Needed: the inner closure of a small wheel gearbox, which also carries the motor. Measure from the axle's centre, with z = 0 at the joint and gears on the plus side.
- The gearbox's rim spans x ±28.5 and y −11.9 to 23.5, corners 3.6. It has pilot holes for 2.2 screws at (−24.8, 19.8), (−24.8, −8.2) and (24.8, 6.5), and 1.75 locating holes at (24.8, 19.8) and (24.8, −8.2).
- Pins, 2 mm, stand at (12, 0), (9.9, 11.8) and (−2.1, 11.8), with ends at z 0.9, 0.15 and −0.6. Gears on them, 18.7 across and 3 thick at that end, start at z 9.5, 6 and 2.5.
- A 5 × 3 bush lies at z −1 to 2 and takes 17 N. The 3 mm axle ends at z −2.5.
- The motor, 24.4 across, sits outside with its shaft at (−13.5, 8.1), a 6.4 boss, and M2 holes at (−10.9, 0) and (−16.1, 16.2).
- 400,000 a year.

A flat plate does most of the work: 1.6 mm of ABS, injection moulded, with the motor screwed to its outside through 2.2 holes.

Three posts, 4.6 across, hold the pins and end 0.2 below their gears. They can't be much thicker, because the neighbouring gear passes about 0.4 mm away. Each pin bore is tightest at its floor, where it locates the pin, and opens by 0.5° a side so that the core draws.

The axle's bush sits in an 8 mm boss on the gear side. Outside, the axle's end needs a cap, but the motor can comes within 3.5 mm of the axle's centre. So the cap is only 6.2 across and clears the can by about 0.4. It stays closed, with 0.5 beyond the axle's end.

Two short dowels of 1.65 find the gearbox's locating holes before the screws go in, so the pins' two ends line up.

CAD program (CadQuery, mm):

```python
"""Gear cover."""

import functools
import math
import cadquery as cq

DRAFT = 1
RIB_DRAFT = 0.5
THIN = 1.6
PLAY = 0.2
TINY, SMALL, MEDIUM, LARGE = 2, 2.2, 2.6, 2.9
PILOT = {TINY: 1.6, SMALL: 1.75, MEDIUM: 2.05, LARGE: 2.3}
CLEAR = {TINY: 2.1, SMALL: 2.4, MEDIUM: 2.9, LARGE: 3.2}
MODULE = 0.5
PINION = 12
WHEEL = 36
WHEEL_FACE = 3
PIN_D = 2
LAYER = WHEEL_FACE + 0.5
CENTRES = MODULE * (PINION + WHEEL) / 2
MOTOR_BOSS_D = 6.4
MOTOR_HOLES = [(0, 8.5), (0, -8.5)]
AXLE_D = 3
AXLE_START = -2.5
BUSH_D, BUSH_L, BUSH_Z = 5, 3, (-1, 20.5)  # sintered bushes in cover and case
CASE = (-28.5, 28.5, -11.9, 23.5)
TRAIN_ANGLES, FIRST_LAYER = (0, 100, 180, 198), 2.5  # from the axle to the motor
CASE_SCREWS, CASE_DOWELS = [(-24.8, 19.8), (-24.8, -8.2), (24.8, 6.5)], [(24.8, 19.8), (24.8, -8.2)]


def polar(r, angle, at=(0, 0)):
    return at[0] + r * math.cos(math.radians(angle)), at[1] + r * math.sin(math.radians(angle))


TRAIN = functools.reduce(lambda spots, a: [*spots, polar(CENTRES, a, spots[-1])], TRAIN_ANGLES, [(0, 0)])  # axle, three clusters, motor


def cluster_z(k):
    """Where cluster k (1 next to the axle, 3 next to the motor) starts along its pin."""
    return FIRST_LAYER + (3 - k) * LAYER


def pin_z(k):
    """The floor of the cover's bore for that cluster's pin."""
    return (3 - k) * 0.75 - 0.6


def bush_seat(floor_z, shoulder_z):
    """A press seat with a lead-in, over a clearance hole for the axle."""
    clear, seat, mouth_z = AXLE_D / 2 + 0.5, BUSH_D / 2 - 0.03, shoulder_z + BUSH_L
    return (
        cq.Workplane("XZ")
        .polyline([
            (0, floor_z), (clear - 0.05, floor_z), (clear, shoulder_z), (seat, shoulder_z),
            (seat, mouth_z - 0.3), (seat + 0.3, mouth_z), (0, mouth_z),
        ])
        .close()
        .revolve(360, (0, 0, 0), (0, 1, 0))
    )


def pin_bore(spot, floor_z, mouth_z):
    """A drafted bore that locates a gear's pin at its floor."""
    return (
        cq.Workplane("XY", origin=(*spot, floor_z))
        .circle((PIN_D + 0.02) / 2)
        .extrude(mouth_z - floor_z, taper=-RIB_DRAFT)
    )


x0, x1, y0, y1 = CASE
cover = (
    cq.Workplane("XY")
    .center((x0 + x1) / 2, (y0 + y1) / 2)
    .rect(x1 - x0, y1 - y0)
    .extrude(-THIN)
    .edges("|Z")
    .fillet(3.6)
)

for k in (1, 2, 3):
    post = cq.Workplane("XY", origin=(*TRAIN[k], 0)).circle(4.6 / 2).extrude(cluster_z(k) - PLAY, taper=DRAFT)
    cover = cover.union(post).cut(pin_bore(TRAIN[k], pin_z(k), cluster_z(k)))

cover = (
    cover
    .union(cq.Workplane("XY").circle((BUSH_D + 3) / 2).extrude(BUSH_Z[0] + BUSH_L, taper=DRAFT))
    .union(cq.Workplane("XY", origin=(0, 0, AXLE_START - 1.7)).circle(6.2 / 2).extrude(-THIN - (AXLE_START - 1.7)))
    .cut(bush_seat(AXLE_START - 0.5, BUSH_Z[0]))
    .union(cq.Workplane("XY").pushPoints(CASE_DOWELS).circle((PILOT[SMALL] - 0.1) / 2).extrude(2, taper=3))
    .cut(cq.Workplane("XY").pushPoints(CASE_SCREWS).circle(CLEAR[SMALL] / 2).extrude(-THIN))
)

motor = cq.Workplane("XY", origin=(*TRAIN[-1], 0)).transformed(rotate=(0, 0, TRAIN_ANGLES[-1]))
cover = cover.cut(motor.circle((MOTOR_BOSS_D + 0.1) / 2).extrude(-THIN))

motor = cq.Workplane("XY", origin=(*TRAIN[-1], 0)).transformed(rotate=(0, 0, TRAIN_ANGLES[-1]))
cover = cover.cut(motor.pushPoints(MOTOR_HOLES).circle(2.2 / 2).extrude(-THIN))

result = cover
```
